- Closes the front of a robot joint, holds its output seal and centres the robot's fixed link.
- Datum z = 0: the steel gear housing's front face, 45 mm across, with a 37.2 H7 bore 1.8 deep. The ring must stay put there before the link is fitted.
- Behind it, a lock ring ends at z -1.9 and a turning nut, 29.6 across, at z -1.7. Touch neither.
- Seal: 22 × 28 × 4, on a 22 mm shaft that turns at 100 rpm. Grease lies behind it, and it must not creep out forwards.
- Link: seats at z 1, with a 39 H7 recess. Twelve M2 screws on a 42 circle (15° + 30°) pass through into the housing and clamp everything against 12 N m.
- The output face is at z 4; a second link turns there, so stay below it.
- Indoor use, visible part, 1,000 a year.

The link's screws squeeze this ring, and the torque crosses it by friction, so aluminium 6061-T6 is strong enough and light. It is turned, drilled and anodised black. Spigot, seal seat, link pilot and mounting face come from one chucking, because any offset between spigot and pilot would move the link off the output's axis.

The spigot is 37.24 in a 37.2 bore, a press fit that holds the ring until the link is on. It is 1.7 long and ends 0.2 short of the lock ring, so the 1 mm rim is clamped flat on the housing.

The seal goes in from behind, into a 28 seat that starts at z -1.3, 0.4 clear of the nut. A 0.5 lip with a 26 bore stops it at the front. A 39 pilot, 0.8 high, takes the link. The boss round the seal tapers from 34 to 30.4 and ends at z 3.2, 0.8 below the output face.

The model, in CadQuery:

```python
"""Front ring. Holds the seal and centres the host's link. It stands clear of the lock ring, so that the mounting screws clamp its rim flat on the housing."""

import cadquery as cq

BODY_D = 45
RING_AT = 64
EDGE = 0.2                                   # broken edges and seams
LEAD = 0.3                                   # lead-in of seats and spigots
PRESS = 0.02                                 # interference of a press fit, on the radius
MOUNT_N, MOUNT_PCD, MOUNT_ANGLE = 12, 42, 15
RIM_T = 1
PILOT_D, PILOT_H = 39, 0.8
BOSS_D, BOSS_TOP_D, BOSS_H, BOSS_BLEND = 34, 30.4, 1.4, 1
BOSS_BORE = 26
RING_SEAT_D, RING_SPIGOT_L = 37.2, 1.7       # the front ring's seat in the gear housing
M2_CLEAR = 2.2
MAIN_BEARING = (25, 36, 5, 30, 31)           # crossed roller
SEAL_D, SEAL_W, SEAL_GAP = 28, 4, 0.4        # shaft seal 22 x 28 x 4, clear of the ring nut
GEARS_AT = 47.8                              # where the gears begin; every ..._AT is measured from the joint's rear face
DISC_T, SPACER_T, END_PLAY = 3, 0.5, 0.1
SHOULDER_T = 1
NUT_T = 1.8
DISC_PACK = 2 * DISC_T + SPACER_T
REAR_DISC_AT = GEARS_AT + END_PLAY
FLANGE_AT = REAR_DISC_AT + DISC_PACK + END_PLAY
MAIN_AT = FLANGE_AT + SHOULDER_T
NUT_AT = MAIN_AT + MAIN_BEARING[2]
SEAL_AT = NUT_AT + NUT_T + SEAL_GAP


def turned(outline):
    """The outline of (diameter, z, size) revolved about Z, with its corners cut; size is a chamfer if positive, a fillet if negative."""
    body = (
        cq.Workplane("XZ")
        .polyline([(p[0] / 2, p[1]) for p in outline])
        .close()
        .revolve(360, (0, 0, 0), (0, 1, 0))
    )
    for d, z, size in [p for p in outline if len(p) == 3]:
        corner = body.edges("%CIRCLE").filter(
            lambda e: abs(e.radius() - d / 2) < 1e-4 and abs(e.Center().z - z) < 1e-4
        )
        body = corner.chamfer(size) if size > 0 else corner.fillet(-size)
    return body


RING_H = RIM_T + PILOT_H + BOSS_H  # z = 0 is the face that seats on the gear housing
RING_SPIGOT_D, RING_SPIGOT_Z, SEAL_Z = RING_SEAT_D + 2 * PRESS, -RING_SPIGOT_L, SEAL_AT - RING_AT
RING_BORE = MAIN_BEARING[4] + 1 - 1 + 1
RING_OUTLINE = [(RING_BORE, RING_SPIGOT_Z), (RING_SPIGOT_D, RING_SPIGOT_Z, LEAD), (RING_SPIGOT_D, 0),
                (BODY_D, 0), (BODY_D, RIM_T, EDGE / 2), (PILOT_D, RIM_T), (PILOT_D, RIM_T + PILOT_H, EDGE / 2),
                (BOSS_D, RIM_T + PILOT_H, -BOSS_BLEND), (BOSS_TOP_D, RING_H, -BOSS_BLEND), (BOSS_BORE, RING_H, LEAD),
                (BOSS_BORE, SEAL_Z + SEAL_W), (SEAL_D, SEAL_Z + SEAL_W), (SEAL_D, SEAL_Z, LEAD), (RING_BORE, SEAL_Z)]

mounts = (
    cq.Workplane("XY")
    .polarArray(MOUNT_PCD / 2, MOUNT_ANGLE, 360, MOUNT_N)
    .circle(M2_CLEAR / 2)
    .extrude(RIM_T)
)

result = turned(RING_OUTLINE).cut(mounts)
```
